One panel a year, to close the front bay under a deep-sea vehicle against stones and knocks.

- Datum: the vehicle's centre line, and the front frame tube's axis. The bay lies between 55 mm round tubes: side tubes at ±525 mm, cross tubes at 0 and 580 mm.
- It hangs under two flat bars at ±170 mm, with M6 threads at 60, 320 and 520 mm. The bars' underside is level with the tubes' tops.
- A speed log looks down at 300 mm to starboard, 140 mm aft. At the floor its four beams reach 90 mm from its centre, fore-and-aft and athwart.
- Two cameras, 70 mm across, look down at 245 and 405 mm to port, 140 mm aft. Their glass is 31 mm above the bars' underside.
- From hot deck to cold water at 25 MPa. Added weight in water is unwelcome.

HDPE shrugs off stones, does not corrode and weighs almost nothing in water. The panel is 12 mm sheet, 986 x 520 mm, routed in one go with its openings. It hangs down between the tubes with at least 6 mm to spare.

From the 20 °C at which it is routed, the plastic shrinks by about 0.5% in the cold and under pressure, and grows by about as much on a hot deck. The outer screws sit 286 mm from the middle of the pattern, so they shift by 1.4 mm. Holes of 10 mm give an M6 screw 2 mm all round, and thick washers cover them.

The log needs 180 mm; its window is 220 mm wide with 40 mm corners. Its front edge would fall exactly on the panel's edge, so the window is simply left open there. Each camera looks through a 70 mm hole. Its glass is 43 mm above the panel's underside, so from the middle of the glass the hole passes a view of 78°. The cameras' angle of view is not given: if it is wider, the rim shows in the picture, and the holes must grow before the panel is routed; 100 mm passes 98°.

The model, in build123d:

```python
"""Fore floor, bay 0. x points to port and y aft, from 500 mm behind the front tube's axis; z = 0 is the underside."""

from build123d import *

SIDES = (1, -1)  # port, starboard
CLEAR = {3: 3.4, 4: 4.5, 5: 5.5, 6: 6.6, 8: 9, 10: 11, 12: 13, 16: 17, 20: 21}
POST_X = 525
BOX = 60
INNER_X = POST_X - BOX / 2
BEARER_X = 170
BEARER_W = 60
FLOOR_T, FLOOR_Y = 12, ((-470, 50), (110, 610), (670, 1150))
FLOOR_SCREW_Y = ((-440, -180, 20), (140, 440, 570), (700, 900, 1090))
FLOOR_HOLE = 10  # for M6 under a thick washer: the panels shrink in the cold and at depth
STAND_Y = -360
LOG_WINDOW, LOG_WINDOW_R = 220, 40  # passes all four beams of the down log
BASE_LAMP_AT = ((345, 190), (-435, 190))
BASE_LAMP_PCD = 84
BAR_UNITS_X = {"log": -300, "probe": -35, "white": 245, "steel": 405}
WEIGHT = (270, 220, 65)
WEIGHT_Y = 290
LATCH_X = BEARER_X - BEARER_W / 2
LATCH_LUG = (66, 12)
bay = 0

y0, y1 = FLOOR_Y[bay]
with BuildPart() as panel:
    with BuildSketch():
        with Locations((0, (y0 + y1) / 2)):
            RectangleRounded(2 * INNER_X - 4, y1 - y0, 20)
        with Locations(*[(s * BEARER_X, y) for s in SIDES for y in FLOOR_SCREW_Y[bay]]):
            Circle(FLOOR_HOLE / 2, mode=Mode.SUBTRACT)
        if bay == 0:
            with Locations((BAR_UNITS_X["log"], STAND_Y - LOG_WINDOW / 2)):
                RectangleRounded(LOG_WINDOW, 2 * LOG_WINDOW, LOG_WINDOW_R, mode=Mode.SUBTRACT)
            with Locations((BAR_UNITS_X["steel"], STAND_Y), (BAR_UNITS_X["white"], STAND_Y)):
                Circle(35, mode=Mode.SUBTRACT)
        if bay == 1:
            with Locations((0, WEIGHT_Y)):
                RectangleRounded(2 * BEARER_X, WEIGHT[1] + 20, 12, mode=Mode.SUBTRACT)
                RectangleRounded(2 * (LATCH_X + BEARER_W + 5), LATCH_LUG[0], 12, mode=Mode.SUBTRACT)  # both openings are only in the middle bay's panel
            with Locations(*BASE_LAMP_AT):
                Circle(33, mode=Mode.SUBTRACT)
                with PolarLocations(BASE_LAMP_PCD / 2, 2, 90):
                    Circle(CLEAR[6] / 2, mode=Mode.SUBTRACT)
    extrude(amount=FLOOR_T)

result = panel.part
```
